Each landing leg of a 4.5 kg drone is a pair of thin plates, and this piece holds them 54 mm apart, face to face. M3 screws enter it from both ends through 3.2 mm holes and reach 6 mm in. The plates carry the landing, at up to 0.5 m/s; the spacer keeps them parallel and resists their racking. It is exposed to wet grass, the legs are taken apart for repair, and every gram counts, as 1,500 a year go into the drones at ten apiece.

Screws that come out for repair want metal threads, and wet grass wants something that doesn't rust, so this is anodised 6061-T6, turned from bar.

The length is 54 mm, the plates' distance. Each end is 6 mm across, which leaves 1.5 mm of wall round the M3 thread and a seat wider than the plate's hole. The thread is 8 mm deep for a screw that reaches 6 mm.

Past 10 mm from each end the thread is over, so the outside tapers to a 5 mm waist, and a 2.5 mm hole runs right through. The piece weighs about 2.6 g, where a plain solid rod would be 4.1 g; over ten that is 15 g. The ends have small chamfers round the outside, so no burr there lifts the plate. The threads' mouths are drawn sharp, and the tap raises a burr there too: they must be countersunk to 3.2 mm before the piece is made.

The part in CadQuery (millimetres):

```python
"""Leg spacer."""

import cadquery as cq

M3 = 3.0
M3_CORE = 2.5
TAP_DEPTH = 8.0  # M3 threads
EDGE = 0.3
LEG_GAP = 54.0
LEG_SPACER_D, LEG_SPACER_WAIST, LEG_SPACER_END = 6.0, 5.0, 10.0

DRILLED_THROUGH = [(M3 / 2, 0), (M3 / 2, TAP_DEPTH), (M3_CORE / 2, TAP_DEPTH)]
side = [
    (LEG_SPACER_D / 2 - EDGE, 0),
    (LEG_SPACER_D / 2, EDGE),
    (LEG_SPACER_D / 2, LEG_SPACER_END),
    (LEG_SPACER_WAIST / 2, LEG_SPACER_END + 2),
]
lower = DRILLED_THROUGH[::-1] + side
upper = [(r, LEG_GAP - z) for r, z in lower[::-1]]

result = (
    cq.Workplane("XZ")
    .polyline(lower + upper)
    .close()
    .revolve(360, (0, 0, 0), (0, 1, 0))
)
```
